We need the link between a knee servo and a robot's shin. One piece must serve left and right legs.

Origin: the knee axis at the servo's mid height; z along the axis, x toward the shin.
- The servo's collar reaches z = 10.1, its rear pivot z = -10.6. The thigh's end is round, 8.8 mm in radius at mid height, and narrows to 7.2 mm at its faces, z = 10.2 and -10.2. From 9 mm behind the axis the thigh runs back about 18 mm wide, and the knee folds until x stands 64° from the thigh's length.
- Output: a single-arm horn from z = 10.4 to 13.4, hub 9 mm wide, arm 8 mm long with a 5 mm tip, M3 screw.
- Back: a flanged bearing, 3 x 8 x 4 mm, from z = -10.6 outward; flange 9.5 x 0.9 mm on its outer end.
- Shin: a slot 9.2 mm wide and 5.2 mm thick, centred on z = 16.5, starts at x = 15.5, in an end face that spans z = 7.7 to 25.3; screws of 2.2 mm cross it at x = 21.5 and 30.

The servo stalls at 0.9 N m. A caught foot, at x = 145 and 91 mm to the side, sees 10 N along z. Dry use, 18,000 a year.

Sideways load on the foot governs. The tang that enters the shin is 9 x 5 mm with 2.4 mm screw holes, so at the first hole 10 N x 123 mm / 27.5 mm³ gives 45 MPa in bending, with some twist on top. That calls for PA6-GF30, injection moulded.

The thick cheek holds the horn in a pocket that is open at the back, so the fork slides on sideways with the horn already fitted. The tang grows from this same cheek, and servo torque goes straight into the shin. Behind the horn screw's seat the cheek is hollow, with walls of about 1.8 mm, 1.5 mm at the rim, to avoid sink.

The other cheek is 4 mm thick, just the bearing's width, with a 7.95 mm press seat and a recess for the flange.

A bridge of 7.2 x 9.6 mm joins them. It starts 10.3 mm from the axis at mid height, clear of the thigh's 8.8 mm, and a core hole evens out its wall. The piece is symmetric about the xz plane, so turning it over changes the hand.

CAD program (CadQuery, mm):

```python
"""Knee fork. Symmetric about xz, so that it serves left and right legs."""

import math
import cadquery as cq

DRAFT = 1  # degrees, on moulded ribs, posts and walls, where no other is given
GAP = 0.1  # the cutter of a seat's chamfer runs on this far into the bore
PRESS = 0.05  # a seat is this much smaller than its bearing
SHIN_OFFSET = 16.5  # the shin runs beside the thigh
SLIM_SERVO = (31, 12, 17, (14, 20))
TOWER_H = 1.6
PIVOT_H = 0.5
HORN_R, HORN_TIP_R, HORN_ARM, HORN_T, HORN_GAP = 4.5, 2.5, 8, 3, 0.3
IDLER, IDLER_FLANGE = (3, 8, 4), (9.5, 0.9)  # F693: bore, outside, width; diameter and width of the flange
SEAT_CHAMFER = 0.3  # at the mouths of the bearings' seats
M2_CLEAR = 2.4
M3_CLEAR = 3.4
FORK_R, FORK_END, FORK_END_HALF, FORK_TOP, FORK_FLOOR, FORK_WALL = 9, 15.3, 6, 19.5, 15, 1.8
CHEEK, BRIDGE_HALF, BRIDGE_FLANK = (7.8, 17.8, 5.4), 4.8, 12.7  # a second cheek (radius, end, half width there) on a bridge carries the idler bearing
BRIDGE_LEVELS = [(-11.6, 9.5, 17.2, 3), (-7, 10.3, 17.5, 3), (4, 10.3, 17.5, 3), (7.3, 9.6, 15.2, 1), (16, 9.6, 15, 1)]  # height, inner and outer edge, corner radius
BRIDGE_CORE = (13.6, 2.7, 5)  # keeps its wall even: x, diameter and height of its tip
KNUCKLE_LEVELS = [(0, 2.2), (2.4, 0.8), (5.5, 0.05), (8.9, 0.3)]  # height above the inner face, inset
CHEEK_LEVELS = [(0, 0), (2.2, 0.6), (4, 2)]
TANG_END, TANG_HALF, TANG_T, TANG_SCREWS = 33.5, 4.5, 5, (21.5, 30)


def peg(d, z0, z1, at=(0, 0), draft=DRAFT):
    """A round post or core pin, d across at z0, that narrows toward z1 (widens, if the draft is negative)."""
    h, base, way = abs(z1 - z0), cq.Vector(*at, z0), cq.Vector(0, 0, z1 - z0)
    if draft:
        return cq.Solid.makeCone(d / 2, d / 2 - h * math.tan(math.radians(draft)), h, base, way)
    return cq.Solid.makeCylinder(d / 2, h, base, way)


def mouth(d, z, way, at=(0, 0)):
    """The chamfer of a seat that begins at z and runs up (1) or down (-1)."""
    return peg(d + 2 * SEAT_CHAMFER, z, z + way * (SEAT_CHAMFER + GAP), at, 45)


def rounded_line(z, points):
    """A line at height z through (x, y, corner radius)."""
    corners = [cq.Vector(p[0], p[1]) for p in points]
    line = cq.Workplane("XY", origin=(0, 0, z)).moveTo(corners[0].x, corners[0].y)
    for a, b, c, (_, _, r) in zip(corners, corners[1:], corners[2:], points[1:]):
        u, v = (a - b).normalized(), (c - b).normalized()
        back = r / math.tan(u.getAngle(v) / 2)
        start, end = b + u * back, b + v * back
        line = line.lineTo(start.x, start.y)
        if r:
            line = line.tangentArcPoint((end.x, end.y), relative=False)
    return line.lineTo(corners[-1].x, corners[-1].y)


def teardrop(z, r, length, tip_r):
    """The hull of a circle at the origin and a smaller one at x = length."""
    lean = math.asin((r - tip_r) / length)
    ax, ay = r * math.sin(lean), r * math.cos(lean)
    bx, by = length + tip_r * math.sin(lean), tip_r * math.cos(lean)
    return (
        cq.Workplane("XY", origin=(0, 0, z))
        .moveTo(ax, ay)
        .lineTo(bx, by)
        .threePointArc((length + tip_r, 0), (bx, -by))
        .lineTo(ax, -ay)
        .threePointArc((-r, 0), (ax, ay))
        .close()
    )


def horn_slot(z, depth, entry):
    """The pocket of a servo horn, from z upward; it is open on the side away from the arm."""
    way_in = (
        cq.Workplane("XY", origin=(0, 0, z))
        .polyline([(0, HORN_R), (-entry, HORN_R + 0.6), (-entry, -HORN_R - 0.6), (0, -HORN_R)])
        .close()
        .extrude(depth)
    )
    return teardrop(z, HORN_R + 0.05, HORN_ARM, HORN_TIP_R + 0.05).extrude(depth).union(way_in)


def idler_seat(z, reach=6):
    """Bore and flange recess of an idler bearing whose inner face lies at z, from below."""
    flange, bore = z - IDLER[2] + IDLER_FLANGE[1], IDLER[1] - PRESS
    return [peg(bore, z + 0.5, flange, draft=0), mouth(bore, flange, 1), peg(IDLER_FLANGE[0] + 0.3, flange, flange - reach, draft=-DRAFT)]


def knuckle_outline(z, inset=0, size=(FORK_R, FORK_END, FORK_END_HALF)):
    """A cheek of the fork, seen along the knee axis."""
    r, end, half = (length - inset for length in size)
    lean = math.atan2(size[0] - size[2], size[1])
    x, y = r * math.sin(lean), r * math.cos(lean)
    corner = 3.5 - inset * 0.6
    flanks = rounded_line(z, [(x, y, 0), (end - 0.15, half, corner), (end, 0, 0), (end - 0.15, -half, corner), (x, -y, 0)])
    return flanks.threePointArc((-r, 0), (x, y)).close().val()


def bridge_outline(z, inner, outer, corner):
    """The bridge's section; its slanted flanks clear the thigh when the knee is folded."""
    half = [(inner + 0.15, 0.7, 0.6), (BRIDGE_FLANK, BRIDGE_HALF, 1), (outer - 0.15, BRIDGE_HALF, corner)]
    other_half = [(x, -y, r) for x, y, r in reversed(half)]
    return rounded_line(z, [(inner, 0, 0), *half, (outer, 0, 0), *other_half, (inner, 0, 0)]).close().val()


def bridge_core(length=20):
    x, d, top = BRIDGE_CORE
    return peg(d, top, top - length, (x, 0), -DRAFT)


face = SLIM_SERVO[2] / 2 + TOWER_H + PIVOT_H

# the two cheeks
knuckle = cq.Solid.makeLoft([knuckle_outline(face + z, inset) for z, inset in KNUCKLE_LEVELS])
cheek = cq.Solid.makeLoft([knuckle_outline(-face - z, inset, CHEEK) for z, inset in CHEEK_LEVELS])
between = (  # draft on their inner faces
    cq.Workplane("YZ")
    .polyline([(0, face), (-12, face + 0.13), (-12, -face - 0.13), (0, -face), (12, -face - 0.13), (12, face + 0.13)])
    .close()
    .extrude(20, both=True)
)
fork = cq.Workplane(obj=knuckle).union(cq.Workplane(obj=cheek)).cut(between)

bridge = cq.Solid.makeLoft([bridge_outline(*level) for level in BRIDGE_LEVELS], True)

tang_length = TANG_END - FORK_END + 4
tang = (
    cq.Workplane("XY", origin=(TANG_END - tang_length / 2, 0, SHIN_OFFSET))
    .box(tang_length, 2 * TANG_HALF, TANG_T)
    .edges("|Z")
    .fillet(3)
    .faces(">Z")
    .workplane(origin=(0, 0, 0))
    .pushPoints([(x, 0) for x in TANG_SCREWS])
    .hole(M2_CLEAR)
)
fork = fork.union(cq.Workplane(obj=bridge)).union(tang)

# hollow of the knuckle
hollow = cq.Solid.makeLoft(
    [knuckle_outline(z, inset) for z, inset in ((FORK_FLOOR, FORK_WALL + 0.15), (FORK_TOP, FORK_WALL))], True
)
fork = fork.cut(cq.Workplane(obj=hollow))
fork = fork.cut(horn_slot(face - 1, 1 - PIVOT_H + HORN_GAP + HORN_T, 12))
for pin in [peg(M3_CLEAR, face, FORK_TOP, draft=0), *idler_seat(-face), bridge_core()]:
    fork = fork.cut(cq.Workplane(obj=pin))

result = fork
```
